A prosthetic knee needs a soft front to kneel on. The wearer weighs up to 150 kg, so 1,470 N can rest on it. Datum: the knee axis, x to the rear, y across, z up.

- It lies on the round front of the frame and its panel, whose radius about the z axis is 48.1 mm at z 11.3, 49.1 at z 0 and 50.2 at z -30. The frame's flat top is at z 14.3.
- Two M3 button-head screws at y ±15, z -4.5 run along x into threads that start at x -43.2. They also hold the panel's top.
- Above z 10 it must clear a ball of 37 mm radius about the knee axis, and a nose 21 mm wide that reaches 42.6 mm forward.
- A 4 mm key must pass vertically at x -40, y 0.
- Rain, fresh water, -10 to 45 °C. 1,500 a year.

Kneeling asks for something that gives and does not tear at its screws. A flat floor meets the round front in a strip. TPU of about 90 Shore A, with a modulus near 30 MPa, gives about 0.5 mm there, which makes the strip some 14 mm wide. Over 14 × 40 mm, 1,470 N is 2.6 MPa on average and about 4 MPa in the middle. Such TPU breaks only at some 30 MPa, so a moulded TPU pad is enough.

Its back copies the frame's curve, so the load spreads over frame and panel. On the centre line it is about 3.4 mm thick at the axis and 4 mm a little lower, and it thins toward its lower tip. The top laps over the frame's edge to about z 19.

The screw heads sit in 7 mm recesses with about 2 mm of pad beneath them, so they clamp it without standing far out. A 37.5 mm radius clears the ball, and a notch 23 mm wide at its front clears the nose and lets the key down.

The outline grows by 0.8 mm over 28 mm toward the back, which lets the pad leave its mould along x. Six shallow grooves run up the front.

CAD program (FreeCAD, mm):

```python
"""Kneecap pad."""

import FreeCAD as App
import Part
from FreeCAD import Vector
import math

FRAME_TOP, FRAME_END, FRAME_EDGE_R = 14.3, -213.5, 3
FRAME_RADII = [(48.1, 11.3), (49.1, 0), (50.2, -30), (49.3, -54), (46, -84), (41, -114), (35.3, -144), (31.9, -164), (28.8, -186)]
FRAME_DOME = [(22.2, -204), (9.6, FRAME_END)]
PAD_SCREW_Y = 15
PAD_SCREW_Z = -4.5
PAD_SEAT_X = -49
PAD_AXIS_X, PAD_REAR, PAD_GROOVES = -8, -28, (5, 11.5, 18)
PAD_RADII = [(43.2, -38), (45.5, -32), (45.7, -16), (44.5, 0), (43.3, 11), (41.3, 15.8), (38.5, 18.1), (33, 19.1)]
PAD_EDGE = [(32.4, 24), (32.1, 12), (30.2, 3.5), (25.3, -5.6), (19.8, -15), (14, -24.6), (7.5, -33.5), (0, -36.6)]
BALL_R = 37


def spline(points):
    curve = Part.BSplineCurve()
    curve.interpolate(points)
    return curve


def peg(at, along, d, length):
    return Part.makeCylinder(d / 2, length, at, along)


def slab(x0, x1, y0, y1, z0, z1):
    return Part.makeBox(abs(x1 - x0), abs(y1 - y0), abs(z1 - z0), Vector(min(x0, x1), min(y0, y1), min(z0, z1)))


def shin(under=0.0):
    """The frame's round body, or the one that lies so far under its skin."""
    wall = [Vector(r - under, 0, z) for r, z in FRAME_RADII]
    middle, end = [Vector(r - under, 0, z) for r, z in FRAME_DOME]
    top = Vector(wall[0].x - FRAME_EDGE_R, 0, FRAME_TOP)
    lead = FRAME_EDGE_R * math.sqrt(0.5)
    bend = Vector(top.x + lead, 0, FRAME_TOP - FRAME_EDGE_R + lead)
    edges = [Part.makeLine(Vector(0, 0, FRAME_TOP), top), Part.Arc(top, bend, wall[0]).toShape(), spline(wall).toShape(),
             Part.Arc(wall[-1], middle, end).toShape()]
    edges += Part.makePolygon([end, Vector(0, 0, FRAME_END), Vector(0, 0, FRAME_TOP)]).Edges
    return Part.Face(Part.Wire(edges)).revolve(Vector(0, 0, 0), Vector(0, 0, 1), 360)


def shield(edge, inset, x):
    """An outline in the front view: straight on top, with curved sides that meet below."""
    curve = spline([Vector(x, y, z) for y, z in edge] + [Vector(x, -y, z) for y, z in edge[-2::-1]])
    side, length = curve.toShape(), curve.length()
    spots = []
    for k in range(41):
        u = curve.parameterAtDistance(length * (k / 40), curve.FirstParameter)
        spots.append(side.valueAt(u) + side.tangentAt(u).cross(Vector(1, 0, 0)) * inset)
    spots[0], spots[-1] = [Vector(x, p.y, edge[0][1] - inset) for p in (spots[0], spots[-1])]
    return Part.Wire([spline(spots).toShape(), Part.makeLine(spots[-1], spots[0])])


def pad_form(under=0.0):
    wall = [Vector(r - under * (z < 17), 0, z - under * (z > 15)) for r, z in PAD_RADII]
    crown, foot = Vector(0, 0, wall[-1].z + 1), Vector(0, 0, wall[0].z)
    edges = [spline(wall).toShape()] + Part.makePolygon([wall[-1], crown, foot, wall[0]]).Edges
    form = Part.Face(Part.Wire(edges)).revolve(Vector(0, 0, 0), Vector(0, 0, 1), 360)
    return form.translated(Vector(PAD_AXIS_X, 0, 0))


def pad_room():
    """Room in the pad's top for the knee's ball, its nose and the 4 mm key."""
    corners = [(-30, -13), (-42.8, -11.5), (-42.8, 11.5), (-30, 13), (-30, -13)]
    nose = Part.Face(Part.makePolygon([Vector(x, y, 10) for x, y in corners])).extrude(Vector(0, 0, 25))
    nose = nose.makeFillet(2, [e for e in nose.Edges if abs(abs(e.CenterOfMass.y) - 11.5) < 0.01])
    return peg(Vector(0, 0, 10), Vector(0, 0, 1), 2 * BALL_R + 1, 25).fuse(nose).removeSplitter()


pad = Part.makeLoft([shield(PAD_EDGE, 0.4, -56), shield(PAD_EDGE, -0.4, PAD_REAR)], True, True)
pad = pad.common(pad_form())
pad = pad.cut(shin(-0.02))
pad = pad.cut(pad_room())
groove_floor = pad_form(0.5)
for side in (1, -1):
    for y in PAD_GROOVES:
        pad = pad.cut(slab(-60, -38, side * y - 0.6, side * y + 0.6, 3 + y / 3, 25).cut(groove_floor))
    spot = Vector(PAD_SEAT_X, side * PAD_SCREW_Y, PAD_SCREW_Z)
    pad = pad.cut(peg(spot, Vector(-1, 0, 0), 7, 8))
    pad = pad.cut(peg(spot, Vector(1, 0, 0), 3.4, 8))

result = pad.removeSplitter()
Part.show(result)
```
